This plate closes the top of a robot's chassis and carries the body above; 1,000 a year, indoors. Positions are (x, y) in mm from the robot's centre, y rearward. Below it are five M6 posts at (±182, ±122) and (0, -154), and four 15.95 mm pilots at (±132, -14) and (±132, 74), which it must hold sideways. On it stand a lidar at (0, -95), with M3 threads on a 40 mm square and a socket in its middle, and posts at (±146, -133) and (±104, 138), with M4 threads 12 and 13.5 mm before and behind their centres. Cables pass the rear posts in 18 mm bushes. Covers 432 x 480 mm outside at this level and 3 mm thick are screwed down at (±188, -40), (±60, 158) and (±139, 189) with M4 and at (±67, -209) with M3. A sensor pocket and its bosses cross the plate's level at the front, within x ±50, ahead of y -210. The front cover is lowered on with this pocket and, below it, a stop switch that reaches back to y -198. Tyres rise to 4 mm below it at (±180, 30). A shove puts about 130 N on a post.

Nearly everything here is a hole in the right place, so the part is a flat laser-cut sheet, with its small holes drilled and tapped in a jig. Aluminium 5052 needs no coating indoors.

It is 5 mm thick, which gives the M4 cover screws seven turns of thread without inserts. The outline follows the covers 7 mm inside their outer face, so it is 418 x 466 mm and stays clear of their 3 mm walls.

The four 16 mm holes fit the pilots closely and so hold the tops of the suspension. A laser can miss the size by 0.1 mm, twice the pilots' play of 0.05 mm, so these holes are cut at 15.5 mm and reamed to 16 H7 in the jig. The posts' screws come from below through 4.5 mm holes. A 24 mm hole under the lidar lets its plug through.

A notch 104 mm wide opens the front edge back to y -182 for the sensor pocket and its bosses, and lets the stop switch pass with 16 mm behind it for its lead when the cover is lowered on. Two side cut-outs, 76 mm long, open the plate over the tyres.

CAD program (CadQuery, mm):

```python
"""Base plate."""

import math
import cadquery as cq

CLEAR = {3: 3.4, 4: 4.5, 5: 5.5, 6: 6.6}  # ISO 273 medium


def two(x, y):
    return [(-x, y), (x, y)]


def four(x, y, about=(0, 0)):
    return [(about[0] + i * x, about[1] + j * y) for j in (-1, 1) for i in (-1, 1)]


base_plan = (219, 243, 140, 120, 650, 450)
side_wells = two(188, -40)
rear_wells = two(139, 189)
inner_wells = two(60, 158)
large_wells = side_wells + inner_wells + rear_wells
small_wells = two(67, -209)
base_plate_t = 5
base_plate_inset = 10
end_thread = 6
caster_y = 154
standoffs = four(182, 122) + [(0, -caster_y)]
track = 360
axle_y = 30
guide_x = 132
guide_y = 44
retainer_pilot = (16, 4.5)
guides = four(guide_x, guide_y, (0, axle_y))
lidar_y = -95
lidar_holes = four(20, 20, (0, lidar_y))
posts = two(146, -133) + two(104, 138)
slot_post_size = (32, 16, 12)  # outside, bore and the screws' radius
cable_post_size, cable_bush_d = (35, 18, 13.5), 18  # the rear pair, whose bushes pass an RJ45 plug
post_sizes = [slot_post_size] * 2 + [cable_post_size] * 2
post_holes = [(x, y + way * size[2]) for (x, y), size in zip(posts, post_sizes) for way in (-1, 1)]


def plan_outline(plan, inset=0):
    """The plan outline, set in by inset: eight tangent arcs."""
    half_width, half_length, front_r, rear_r, side_r, end_r = (size - inset for size in plan)
    side = cq.Vector(half_width - side_r, 0)
    corners = []
    for way, corner_r in ((-1, front_r), (1, rear_r)):
        end = cq.Vector(0, way * (half_length - end_r))
        span, to_side, to_end = (end - side).Length, side_r - corner_r, end_r - corner_r
        turn = math.acos((span**2 + to_side**2 - to_end**2) / (2 * span * to_side))
        angle = math.atan2(end.y - side.y, end.x - side.x) + way * turn
        centre = side + cq.Vector(math.cos(angle), math.sin(angle)) * to_side
        at_end = end + (centre - end).normalized() * end_r
        at_side = side + (centre - side).normalized() * side_r
        middle = centre + ((at_end + at_side) * 0.5 - centre).normalized() * corner_r
        corners.append([(p.x, p.y) for p in (at_end, middle, at_side)])
    front, rear = corners

    # ends and middles of the arcs in turn, counterclockwise from the front
    right = front + [(half_width, 0)] + rear[::-1]
    left = [(-x, y) for x, y in reversed(right)]
    points = right + [(0, half_length)] + left + [(0, -half_length)] + right[:1]
    outline = cq.Workplane("XY").moveTo(*points[0])
    for middle, end in zip(points[1::2], points[2::2]):
        outline = outline.threePointArc(middle, end)
    return outline.close()


def notch(length, width, x, y):
    """A cutter with rounded corners."""
    return (
        cq.Workplane("XY")
        .box(length, width, base_plate_t, centered=(True, True, False))
        .edges("|Z")
        .fillet(8)
        .translate((x, y, 0))
    )


def at_mouth(edge):
    """Whether an upright edge is where a notch meets the outline."""
    p = edge.Center()
    at_wheel = abs(p.x) > 200 and abs(abs(p.y - axle_y) - 38) < 0.01
    at_front = p.y < -220 and abs(abs(p.x) - 52) < 0.01
    return at_wheel or at_front


plate = plan_outline(base_plan, base_plate_inset).extrude(base_plate_t)
for x, y in two(track / 2 + 24, axle_y):
    plate = plate.cut(notch(100, 76, x, y))
plate = plate.cut(notch(104, 80, 0, -222))
plate = plate.edges("|Z").filter(at_mouth).fillet(2)

result = (
    plate.faces(">Z").workplane(origin=(0, 0, 0))
    .pushPoints(standoffs).hole(CLEAR[end_thread])
    .pushPoints(guides).hole(retainer_pilot[0])
    .pushPoints(posts[2:]).hole(cable_bush_d)
    .pushPoints([(0, lidar_y)]).hole(24)
    .pushPoints(large_wells).hole(4)
    .pushPoints(small_wells).hole(3)
    .pushPoints(post_holes).hole(CLEAR[4])
    .pushPoints(lidar_holes).hole(CLEAR[3])
)
```
